Two upright sheet-metal sides carry a loaded hopper, about 940 N in all, with its rim 942 mm above the table. Nothing yet stops them from swaying sideways. Design a back panel that ties them together; the front has to stay open for the fitter's wrench.

From the table's face and the stand's middle:

- The sides' outer faces are at 168 mm left and right.
- Each has a lip along its rear edge that points inward, 16 mm wide. The bend takes up the outer 6 mm of it. The lip runs from 6.5 to 521.5 mm above the table.
- At the bottom each side has a flange on the table that reaches 35 mm inward. The screws in these flanges must stay accessible.

The panel lies against the front of both lips. It gets wiped with water and mild cleaner. We build 60 stands a year.

Upright sheets bend easily across their faces. A panel welded to both of them is loaded in its own plane, where sheet is stiff, and so keeps the stand square. The hopper's weight goes down through the sides, so 2 mm of 304 stainless is enough here.

The panel is 320 mm wide. It overlaps the flat part of each lip by 8 mm for the welds and ends 2 mm short of the bend, so it lies flat. It reaches from 8 to 520 mm above the table and thus stays within the length of the lips.

At the bottom, a foot 35 mm deep is folded forward. It rests on the table and stiffens the lower edge, which would otherwise be a free edge of thin sheet. The foot is only 256 mm wide. Between the sides' flanges there are 2 x (168 - 35) = 266 mm, so it passes with 5 mm at each end and leaves the screws free.

The piece is laser cut and has this one fold.

The model, in CadQuery:

```python
"""Stand back."""

import cadquery as cq

STAND_H = 528
STAND_FLANGE = 35
STAND_BACK_W, STAND_BACK_T, STAND_BACK_FOOT = 320, 2, 256

back = cq.Workplane("XY", origin=(0, -STAND_BACK_T, 8)).box(
    STAND_BACK_W, STAND_BACK_T, STAND_H - 16, centered=(True, False, False)
)

# The section of the foot, bent to an inside radius of one thickness.
foot = (
    cq.Workplane("YZ")
    .moveTo(-STAND_FLANGE, 0)
    .lineTo(-2 * STAND_BACK_T, 0)
    .tangentArcPoint((0, 2 * STAND_BACK_T), relative=False)
    .lineTo(0, 10)
    .lineTo(-STAND_BACK_T, 10)
    .lineTo(-STAND_BACK_T, 2 * STAND_BACK_T)
    .tangentArcPoint((-2 * STAND_BACK_T, STAND_BACK_T), relative=False)
    .lineTo(-STAND_FLANGE, STAND_BACK_T)
    .close()
    .extrude(STAND_BACK_FOOT / 2, both=True)
)

result = back.union(foot)
```
